- It insulates the end of one stator tooth and guides the coil wound over it. Both ends of twelve teeth need one: 1.2 million a year.
- Datum: end of the iron stack; radii from the motor's axis, mm.
- Tooth: 6.4 wide, from radius 23.2 to 32.4; the next tooth is 30° away.
- Paper liners 0.2 thick flank the tooth and stand 2.5 above the stack.
- Coil: 42 turns of 0.67 wire, up to 4.1 deep at its outer end. The winding needle passes midway between teeth and needs 2.2.
- At one end of the motor, a 1.6 thick ring board lies 7.6 above the stack, with a 1.6 hole at radius 33.3 on each tooth's centreline.
- Keep outside radius 22 (rotor) and inside 36.5 (housing).
- 310 V supply, winding at about 127 °C.

This is a small bobbin end that sees hot wire and mains voltage. Glass-filled PBT, V0 grade, stands the heat and moulds in thin walls; a plain two-plate mould does it, parted at the stack face.

The saddle is as wide as the tooth and 3.2 mm high. Its 0.5 mm rounded edges begin above the liners' 2.5 mm, so the wire makes most of its bend over plastic. The paper stands 0.2 mm proud of the saddle, though, so a taut wire also leans on the paper's top edge and takes about 30° of its 90° bend there. That edge is softer than the wire, has the saddle behind it and lies 2.5 mm above the iron. The saddle is hollow below, with 1.2 mm walls, to avoid a thick section.

Two cheeks hold the turns. Both are 7.6 mm high: 3.2 of saddle and 4.1 of wire make 7.3, so the board clears the coil. The inner cheek is 1.1 mm thick and 9 wide, which keeps the needle's way open. The outer one is 1.8 thick and 16 wide, and leaves about 1.3 mm to its neighbour.

A 1.4 mm peg, 2 mm long, locates the board. At the other end of the motor it stands idle, which lets one mould serve both ends.

The part in OpenSCAD (millimetres):

```openscad
// Tooth insulator. Sits on the end of the tooth on +x, between the cuffs of two liners; z = 0 is the end of the stack.

$fn = 96;

TOOTH_W = 6.4;
SHOE_BACK = 23.2;
YOKE_FACE = 32.4;
// thickness and width of each
INNER_CHEEK = [1.1, 9];
OUTER_CHEEK = [1.8, 16];
CHEEK_H = 7.6;
SADDLE_H = 3.2;
SADDLE_R = 0.5;
SADDLE_WALL = 1.2;
PEG_D = 1.4;
PEG_L = 2;
PEG_R = YOKE_FACE + OUTER_CHEEK[0] / 2;
eps = 0.01;

// Section of the saddle: walls lean in, only the top corners are round.
module saddle_profile() {
    lean = 1 / tan(89.4);
    foot = 2 * SADDLE_R;  // runs below z = 0, so that the cut leaves the bottom corners sharp
    low = TOOTH_W / 2 + foot * lean;
    high = TOOTH_W / 2 - SADDLE_H * lean;
    intersection() {
        offset(r = SADDLE_R) offset(delta = -SADDLE_R)
            polygon([[-low, -foot], [low, -foot], [high, SADDLE_H], [-high, SADDLE_H]]);
        translate([-TOOTH_W, 0]) square([2 * TOOTH_W, SADDLE_H + 1]);
    }
}

// A cheek centred on the origin, with all four walls leaning in.
module cheek(size) {
    inset = 2 * CHEEK_H * tan(0.6);
    linear_extrude(height = CHEEK_H, scale = [1 - inset / size[0], 1 - inset / size[1]])
        square(size, center = true);
}

module saddle_hollow() {
    length = YOKE_FACE - SHOE_BACK - 1;
    width = TOOTH_W - 2 * SADDLE_WALL;
    depth = SADDLE_H - SADDLE_WALL;
    r = 0.5;
    draft = tan(1);
    translate([(SHOE_BACK + YOKE_FACE) / 2, 0, -eps])
        hull()
            for (x = [-1, 1], y = [-1, 1])
                translate([x * (length / 2 - r), y * (width / 2 - r), 0])
                    cylinder(h = depth + eps, r1 = r + eps * draft, r2 = r - depth * draft);
}

module insulator() {
    difference() {
        union() {
            translate([SHOE_BACK - 0.5, 0, 0])
                rotate([90, 0, 90])
                    linear_extrude(height = YOKE_FACE - SHOE_BACK + 1)
                        saddle_profile();
            translate([SHOE_BACK - INNER_CHEEK[0] / 2, 0, 0]) cheek(INNER_CHEEK);
            translate([YOKE_FACE + OUTER_CHEEK[0] / 2, 0, 0]) cheek(OUTER_CHEEK);
        }
        saddle_hollow();
    }
    translate([PEG_R, 0, CHEEK_H - eps])
        cylinder(h = PEG_L + eps, d = PEG_D);
}

insulator();
```
